A keyboard drawer hangs below a machine's deck on two ball runners, and this piece connects a runner to the frame. Measure from the cabinet's front face backward, and from the runner's screw line upward.

The frame offers the vertical side of a 50 mm square steel tube that runs front to back, with its underside 35 mm above the screw line. The runner's back face lies 3 mm inboard of that side. Two M4 screws enter the runner at 90 and 230 mm from the front, with their heads on the side away from the drawer.

Drawer and keyboard weigh 25 N together, shared by two runners, and the drawer comes out 230 mm. Somebody will rest an 8 kg part on its front edge, then 305 mm ahead of the cabinet: take 80 N, all on one side. It is painted with the frame. Left and right should be the same piece. We need 80 a year.

The runner sits 3 mm inboard of the tube, so a flat 3 mm plate laid against the tube's side puts it in the right plane without a bend or a spacer. S235 can be welded to the tube and is laser cut with its holes.

With the drawer out, its centre is about 138 mm ahead of the cabinet. Half the weight, 12.5 N, then loads the front screw with 12.5 × 368 / 140 = 33 N. The rested part adds 80 × 535 / 140 = 306 N. Together they press 339 / (4 × 3) = 28 MPa on the hole's edge, which is little for steel.

The plate is 200 mm long and reaches 30 mm past each screw. It is 88 mm high, which gives 32 mm of overlap on the tube for the weld. The 4.5 mm holes leave some play to set the runners parallel. A flat plate has no hand, so one cut part serves both sides.

The model, in build123d:

```python
"""Runner hanger, lying flat: x runs back from the cabinet's front face, y up from the plate's lower edge, 21 mm below the runner's screw line.

RUNNER_Z and HANGER_Z are heights above the floor.
"""

from build123d import *

UP = (0, 0, 1)
RIGHT = (1, 0, 0)
LEFT = (-1, 0, 0)
BACK = (0, 1, 0)
CLEAR = {3: 3.4, 4: 4.5, 5: 5.5, 6: 6.6, 8: 9, 10: 11, 16: 17.5}
RUNNER_Y = -45
RUNNER_Z = 633
RUNNER_FIXED_HOLES = (135, 275)
HANGER_T, HANGER_Y, HANGER_Z = 3, (60, 260), (612, 700)


def at(point, axis=UP, x_dir=None):
    """A place whose z points along axis."""
    return Location(Plane(origin=point, z_dir=axis, x_dir=x_dir or (BACK if axis in (RIGHT, LEFT) else RIGHT)))


def spots(points, axis=UP, x_dir=None):
    return [at(point, axis, x_dir) for point in points]


def flat(points, z, axis=UP):
    return spots([(x, y, z) for x, y in points], axis)


def holes(where, d, depth):
    with Locations(*where):
        Cylinder(d / 2, depth, align=(Align.CENTER, Align.CENTER, Align.MAX), mode=Mode.SUBTRACT)


def outline(corners, radius=0, plane=Plane.XY):
    with BuildSketch(plane) as sketch:
        with BuildLine():
            FilletPolyline(*corners, radius=radius, close=True) if radius else Polyline(*corners, close=True)
        make_face()
    return sketch.sketch


def prism(sketch, way, amount, mode=Mode.ADD):
    extrude(sketch, amount=amount, dir=way, mode=mode)


with BuildPart() as hanger:
    prism(outline([(HANGER_Y[0], 0), (HANGER_Y[1], 0), (HANGER_Y[1], HANGER_Z[1] - HANGER_Z[0]), (HANGER_Y[0], HANGER_Z[1] - HANGER_Z[0])], 3), UP, HANGER_T)
    holes(flat([(RUNNER_Y + y, RUNNER_Z - HANGER_Z[0]) for y in RUNNER_FIXED_HOLES], HANGER_T), CLEAR[4], HANGER_T)

result = hanger.part
```
